- Driven half of a centrifugal clutch between a petrol engine and a helicopter gearbox.
- Friction linings press outward on an 80 mm bore, from 81 to 103 mm ahead of the gearbox's joint face (the datum).
- It runs on the input shaft through a ball bearing, 47 mm outside and 8 wide, and a sprag freewheel, 47 outside and 14 wide, side by side. The freewheel's outer ring takes a 3 mm key.
- The housing's end wall is at 40 mm, and its bore is 94 mm. Inside that bore two M5 screw heads stand on the wall, up to 45 mm; the nearer one's edge is 29.8 mm from the shaft's axis.
- The engine's centre screw reaches back to 70 mm.
- Up to 34 N m through the linings at 6,350 rpm, with heat while they slip.
- Neither bearing nor freewheel may creep out.
- 200 a year.

Slip heat and a pressed-in freewheel both call for steel. Everything is round except one keyway, so the drum is turned from 42CrMo4 bar and the keyway is broached.

It has two diameters. The hub, 58 mm outside, takes bearing and freewheel in a single 47 mm bore, turned 0.02 mm tight. A 2 mm lip stops them at the gearbox end, and a groove for a snap ring shuts them in at the other. Together they fill the 22 mm from 43 to 65 mm.

The shell is 88 mm outside with a 4 mm wall, which leaves 3 mm to the housing. Its floor lies at 69 mm, 1 mm short of the engine's screw, and its mouth at 103 mm is level with the end of the linings. The hub starts at 41 mm, 1 mm clear of the housing's wall. Its radius of 29 mm passes the nearer screw head with 0.8 mm to spare, so it can't be made thicker there.

Spin is no concern: at 28 m/s the rim sees about 6 MPa.

The model, in OpenSCAD:

```openscad
// Clutch drum. Runs on a ball bearing of its own beside the keyed freewheel; a lip and a snap ring shut both in.

$fn = 192;

SB_47 = [48.2, 1.5];  // groove, thickness; SB is a snap ring without lugs, for bores
END_FLOAT = 0.1;  // of a ring in its groove
LEAD_IN = 0.5;
TIGHT = 0.011;
DRUM_D = 80;
DRUM_Z = 41;
DRUM_L = 62;
DRUM_SEAT = 47;
FREEWHEEL_Z = 51;
FREEWHEEL_W = 14;

eps = 0.01;

// Half a section about z, from corners [diameter, z]
module profile(corners) {
    polygon([for (c = corners) [c[0] / 2, c[1]]]);
}

function keyway_top(d, width) = d / 2 + 0.4 * width + 0.2;

// DIN 6885 way on the +x side of a bore along z, open at both ends
module keyway(d, width, z0, z1) {
    translate([0, -width / 2, z0 - eps])
        cube([keyway_top(d, width), width, z1 - z0 + 2 * eps]);
}

clip = FREEWHEEL_Z + FREEWHEEL_W;
clip_end = clip + SB_47[1] + END_FLOAT;
drum_top = DRUM_Z + DRUM_L;

outside = [
    [58 - 2 * LEAD_IN, DRUM_Z],
    [58, DRUM_Z + LEAD_IN],
    [58, clip],
    [DRUM_D + 8, clip],
    [DRUM_D + 8, drum_top - LEAD_IN],
    [DRUM_D + 8 - 2 * LEAD_IN, drum_top]
];

bore = [
    [DRUM_D + 2 * LEAD_IN, drum_top],
    [DRUM_D, drum_top - LEAD_IN],
    [DRUM_D, clip + 4],
    [DRUM_SEAT + 0.1, clip + 4],
    [DRUM_SEAT + 0.1, clip_end],
    [SB_47[0], clip_end],
    [SB_47[0], clip],
    [DRUM_SEAT - 2 * TIGHT, clip],
    [DRUM_SEAT - 2 * TIGHT, DRUM_Z + 2],
    [42, DRUM_Z + 2],
    [42, DRUM_Z + LEAD_IN],
    [42 + 2 * LEAD_IN, DRUM_Z]
];

module drum() {
    difference() {
        rotate_extrude() profile(concat(outside, bore));
        keyway(DRUM_SEAT, 3, DRUM_Z, clip + 4);
    }
}

drum();
```
